Design the fork that carries the pitching shank ring of a ham stand. It is welded on top of a flat arm 30 mm wide. Datum: the ring's centre, with the pitch axis crosswise.

- The ring is 100 mm across and 30 mm long, with two flats 99.4 mm apart where the pitch axis leaves it. It must swing freely past the fork's floor, as far as the parts it carries allow. A sleeve in the ring has a collar 93 mm across that reaches 33 mm from the pitch axis at one end; with the ring tipped 34.7° out of the fork's plane, collar downward, it meets the fork. The lock screw on top of the ring meets the fork at 159° the other way.
- On each side a plastic bush, 10.04 mm across, presses into the fork from inside. Its flange, 15 mm across and 1 mm thick, lies on the ring's flat.
- A shoulder screw, 8 mm across, runs in each bush. Its head stands 5.7 mm outside the flat and must squeeze a wave washer to 0.7 mm against the fork.
- Up to 150 N presses down on the ring.
- The arm is chromed, about 20 µm thick, once the fork is welded on.
- 3,000 a year; fat and salt.

The screw heads settle the thickness: 5.7 mm less 1 mm of flange and 0.7 mm of washer leaves 4 mm. The legs stand 101.4 mm apart inside, the ring's flats plus two flanges.

A U-shaped strap with a round bottom does the job in one piece. It is laser-cut from mild steel S235 and rolled to an inner radius of 50.7 mm, over twelve thicknesses, so rolling stretches its outside by only about 4%. The half round is centred 7 mm below the pitch axis. That puts the floor 57.7 mm down, while the ring's corners swing at about 52 mm. The tightest spot is higher up, beside the flats: about 16 mm below the pitch axis the edge of the ring's end passes the strap by less than 0.3 mm, so the rolled round must not come in further than that there.

The strap is 25 mm wide. With 150 N on the ring, each leg takes 75 N at 53 mm from the middle: 4 N·m / 67 mm³ = 59 MPa, a quarter of yield.

The eyes sit in the straight ends, away from the rolled part, and are reamed in line. They are 10.03 mm, slightly oversize, so that plating doesn't squeeze the bushes onto their screws.

The part in CadQuery (millimetres):

```python
"""Yoke. Origin between the trunnion holes."""

import cadquery as cq

YOKE_W, YOKE_T, YOKE_DROP, YOKE_TOP, YOKE_CORNER = 25, 4, 7, 12, 1
YOKE_HOLE = 10.03
FLANGE_T = 1
RING_FLATS = 99.4  # across the two flats that the bushes' flanges bear on
YOKE_R = RING_FLATS / 2 + FLANGE_T

outer = YOKE_R + YOKE_T
yoke = (
    cq.Workplane("YZ")
    .moveTo(-outer, YOKE_TOP)
    .lineTo(-outer, -YOKE_DROP)
    .threePointArc((0, -YOKE_DROP - outer), (outer, -YOKE_DROP))
    .lineTo(outer, YOKE_TOP)
    .lineTo(YOKE_R, YOKE_TOP)
    .lineTo(YOKE_R, -YOKE_DROP)
    .threePointArc((0, -YOKE_DROP - YOKE_R), (-YOKE_R, -YOKE_DROP))
    .lineTo(-YOKE_R, YOKE_TOP)
    .close()
    .extrude(YOKE_W / 2, both=True)
    .faces(">Z")
    .edges("|Y")
    .fillet(YOKE_CORNER)
)
trunnion_holes = cq.Workplane("XZ").circle(YOKE_HOLE / 2).extrude(outer + 1, both=True)

result = yoke.cut(trunnion_holes)
```
